- Sits under the middle of a hall table's top, above the gap between two drawers. It stops both drawers from tipping when open and gives the top's clips a hold.
- Datum: its own centre line and mid-length, and the underside of the top.
- Front rail and rear ledger are 226 mm apart, each with a mortise 40.2 wide, 8.2 high and 11 deep, centred 10 mm down.
- The drawer sides run 12 to 24 mm either side of the centre line, with their tops 21.5 mm down. Each drawer pushes up with about 14 N here.
- Four steel clips are screwed to the top, 78 mm either side of mid-length. Their tongues are 16 wide and 2 thick, with the upper face 10 mm down, and reach to 23 mm from the centre line. Their upright parts stand 33 mm from it.
- The clips slide 1 mm each way as the top swells, and pull up with about 20 N each when the table is lifted.
- 24 a year, hidden.

This is a maple strip 226 x 60 x 20 mm with a stub tenon 40 mm wide, 8 mm thick and 10 mm long on each end. One width serves both drawers: it covers their inner sides with 6 mm to spare and stays 3 mm clear of the clips' upright parts. The lower face is 1.5 mm above the drawer sides, close enough to catch them early as they tip.

Two slots are routed in each long edge, 30 mm long, 6 mm high and 10 mm deep. Their upper face is 10 mm below the top, exactly where the clip tongues bear, so 10 mm of wood takes the lifting load. The tongues enter 7 mm and have 3 mm of spare depth. Even at the slots' rounded ends they can slide 4 mm each way, against the 1 mm needed.

Maple suits the rubbing lower face, which is waxed and not varnished.

CAD program (CadQuery, mm):

```python
"""Centre kicker.

Its length lies along x and its upper face towards +z. The origin is in the middle
of its thickness, 10 mm below the underside of the top.
"""

import cadquery as cq

SPAN_Y = 228  # between the front and rear legs
BOARD = 20  # thickness of the kicker, and of the rail and ledger that hold it
SLACK = 1  # the rail and the ledger each reach this far past the legs' inner faces, and meet the kicker's shoulders there
TENON_T = 8
STUB_L = 10
RUNNER_W = 60
CENTRE_STUB_W = 40
CLIP_Y = 78
CLIP_DROP = 10  # the clip is sold with a step of 9.5, so its screw draws it tight; drawn as fitted
CLIP_SLOT_L, CLIP_SLOT_W, CLIP_SLOT_D = 30, 6, 10
RUNNER_L = SPAN_Y - 2 * SLACK
CLIP_SLOT_Z = (BOARD - CLIP_SLOT_W) / 2 - CLIP_DROP


def tenoned(length, width, thick, tenon_w, tenon_l):
    """A board with a tenon on each end; its length is that between the shoulders."""
    return (
        cq.Workplane("XY")
        .box(length, width, thick)
        .box(length + 2 * tenon_l, tenon_w, TENON_T)
    )


def make_centre_runner():
    return tenoned(RUNNER_L, RUNNER_W, BOARD, CENTRE_STUB_W, STUB_L)


def clip_slots(width):
    """In a kicker's -y edge: the clips slide along them as the top swells."""
    return (
        cq.Workplane("XZ", origin=(0, -width / 2, CLIP_SLOT_Z))
        .pushPoints([(-CLIP_Y, 0), (CLIP_Y, 0)])
        .slot2D(CLIP_SLOT_L, CLIP_SLOT_W)
        .extrude(-CLIP_SLOT_D)
    )


slots = clip_slots(RUNNER_W)
kicker = (
    make_centre_runner()
    .cut(slots)
    .cut(slots.rotate((0, 0, 0), (0, 0, 1), 180))
)

result = kicker
```
